A vise spindle is held endwise by a collar, 23 mm across and 4.98 mm wide before a coat that adds 0.006 mm to its width, on a 16.7 mm neck with 0.8 mm radii at the collar's roots, and this part closes the upper half of that bearing and takes half of a 5 kN thrust, 2.5 kN either way. It sits at axis height on a body 15 mm long and 36 mm wide, from which two M4 screws in clearance holes rise 8.5 mm at (-4, -14.5) and (4, 14.5) mm and two 4 mm dowels rise 6 mm at (4, -14.5) and (-4, 14.5) mm, measured from the middle of the collar with x along the spindle. Jaws pass 19 mm above the axis and close to 8 mm either side of the middle, in coolant and chips; plan for 800 a year.

Thrust must leave through the dowels, since the screws sit in clearance holes. Two 4 mm dowels share 2.5 kN at about 100 MPa in shear. Their holes are 4.01 mm, a close slip fit, so the cap can be lifted off, and 7 mm deep, so the dowels don't bottom.

I mill the cap from 42CrMo4, nitride it for a hard thrust face, then grind the joint and the race's side faces, since nitriding can swell each face by about 0.01 mm. The dowel holes are stopped off from the nitriding, so they keep their size. The race is 5 mm wide, which leaves the coated collar 0.014 mm of play, and 23.5 mm across, so only its side faces touch. A wider groove of 18.5 mm diameter beside the neck holds grease.

The outline follows the body, 15 x 36 mm, and clears the jaws by 0.5 mm at each side. At 18 mm high it passes 1 mm under them and keeps 6 mm of steel over the race. The M4 threads are blind, 10 mm deep, so the top stays closed to chips.

CAD program (CadQuery, mm):

```python
"""Centre cap."""

import cadquery as cq

EDGE = 0.5
AXIS_Z = 38
BORE_D = 17
POST_L, POST_W, POST_TOP, POST_EDGE = 15, 36, 56, 0.8
RACE_D, RACE_W = 23.5, 5  # the collar bears all round, in body and cap
GREASE_D, GREASE_W = 18.5, 7  # holds grease and clears the collar's roots
CAP_SCREWS = [(-4, -14.5), (4, 14.5)]
SCREW_D = 4
CAP_TAP, CAP_DRILL, CAP_CORE = 10, 13, 3.3
DOWELS = [(-x, y) for x, y in CAP_SCREWS]  # pass the cap's half of the thrust to the body
DOWEL_D = 4
DOWEL_ROOM = 7
DOWEL_SLIP = DOWEL_D + 0.01  # 4 F6 in the cap
CAP_H = POST_TOP - AXIS_Z


def thrust_seat():
    """The room for the spindle's neck and collar, along x."""
    room = cq.Workplane("YZ").circle(BORE_D / 2).extrude(POST_L / 2, both=True)
    for d, length in ((GREASE_D, GREASE_W), (RACE_D, RACE_W)):
        room = room.union(cq.Workplane("YZ").circle(d / 2).extrude(length / 2, both=True))
    return room


seat = thrust_seat()
cap = (
    cq.Workplane("XY")
    .rect(POST_L, POST_W)
    .extrude(CAP_H)
    .edges("|Z")
    .chamfer(POST_EDGE)
    .faces(">Z")
    .edges()
    .chamfer(EDGE)
    .cut(seat)
)
cap = (
    cap.copyWorkplane(cq.Workplane("XY"))
    .pushPoints(CAP_SCREWS)
    .circle(CAP_CORE / 2)
    .cutBlind(CAP_DRILL)
    .pushPoints(CAP_SCREWS)
    .circle(SCREW_D / 2)
    .cutBlind(CAP_TAP)
    .pushPoints(DOWELS)
    .circle(DOWEL_SLIP / 2)
    .cutBlind(DOWEL_ROOM)
)

result = cap
```
